On each side of a golf trolley's welded aluminium frame, a 22 mm tube runs level, then turns back and rises at 55° to its level run; a brace has to tie the two runs together. Measured from the point where their centre lines would cross, it meets the level run at 120 mm and the rising run at 186 mm, all in one vertical plane. A pull on the handle and the weight of the bag press it with about 520 N, it lives outdoors in rain, and 5,000 are needed a year.

The two meeting points lie 153 mm apart, and the brace arrives at 85° to the level tube and at 40° to the rising one. I use 18 × 1.5 mm tube in 6063-T6, which welds to the frame and resists rain under its coat. Its section is 78 mm², so 520 N gives only 7 MPa, and strength does not set the size. The diameter does: 18 mm is narrower than the 22 mm tubes, so each end sits on the tube's flank and leaves room for a weld all round.

Both ends are notched to a 22 mm cylinder at their own angle, so the brace locates itself before welding. The blank is a plain 144 mm length, sawn square. Sawing, notching and drilling need a jig but no forming tool.

Welded all round at both ends, a plain brace would be a closed tube, and its heated air would blow through the last of the bead. So it has a 3 mm vent through one wall, on the side away from the tube's bend and 15 mm from the blank's lower end. There it is 8 mm clear of the notch, and the 73 mm² of section that it leaves still carry only 7 MPa. Water drains through it too, but some 1.5 ml can stay below the hole.

The part in CadQuery (millimetres):

```python
"""Strut. The places below are the trolley's: y forward from the axle, z up from the floor.

The part itself has its origin where its centre line meets the level run's, and z along the brace to the rising run.
"""

import math
import cadquery as cq

Z = cq.Vector(0, 0, 1)
AXLE_Z = 125
KNEE = cq.Vector(0, 165, 349)  # a point on the rising run's centre line, above the brace
RAKE = 35  # of the rising run, from the vertical
TUBE_D = 22
TUBE_WALL = 1.5
BEAM = 30
BASE_Z = AXLE_Z + (BEAM - TUBE_D) / 2
STRUT_D, STRUT_Y, STRUT_LEAN = 18, 199, 5


def sin(degrees):
    return math.sin(math.radians(degrees))


def cos(degrees):
    return math.cos(math.radians(degrees))


def heading(degrees):
    """A direction in the side view, from straight ahead upward."""
    return cq.Vector(0, cos(degrees), sin(degrees))


def cope(at, along, d):
    """The fish mouth with which a tube sits on another."""
    plane = cq.Plane(origin=at, xDir=(1, 0, 0), normal=along)
    return cq.Workplane(plane).circle(d / 2).extrude(60, both=True)


STRUT_FOOT, STRUT_WAY = cq.Vector(0, STRUT_Y, BASE_Z), heading(90 - STRUT_LEAN)
STRUT_L = (KNEE - STRUT_FOOT).dot(heading(RAKE)) / STRUT_WAY.dot(heading(RAKE))
STRUT_ENDS = (5, STRUT_L - 4)
STRUT_COPES = [(cq.Vector(0, 0, 0), heading(STRUT_LEAN), TUBE_D), (Z * STRUT_L, heading(90 + RAKE + STRUT_LEAN), TUBE_D)]

strut = (
    cq.Workplane("XY", origin=(0, 0, STRUT_ENDS[0]))
    .circle(STRUT_D / 2)
    .circle(STRUT_D / 2 - TUBE_WALL)
    .extrude(STRUT_ENDS[1] - STRUT_ENDS[0])
)
for mouth in STRUT_COPES:
    strut = strut.cut(cope(*mouth))

# for the welds; from the centre line out through the rear wall
vent = cq.Workplane("XZ", origin=(0, 0, STRUT_ENDS[0] + 15)).circle(3 / 2).extrude(STRUT_D)
strut = strut.cut(vent)

result = strut
```
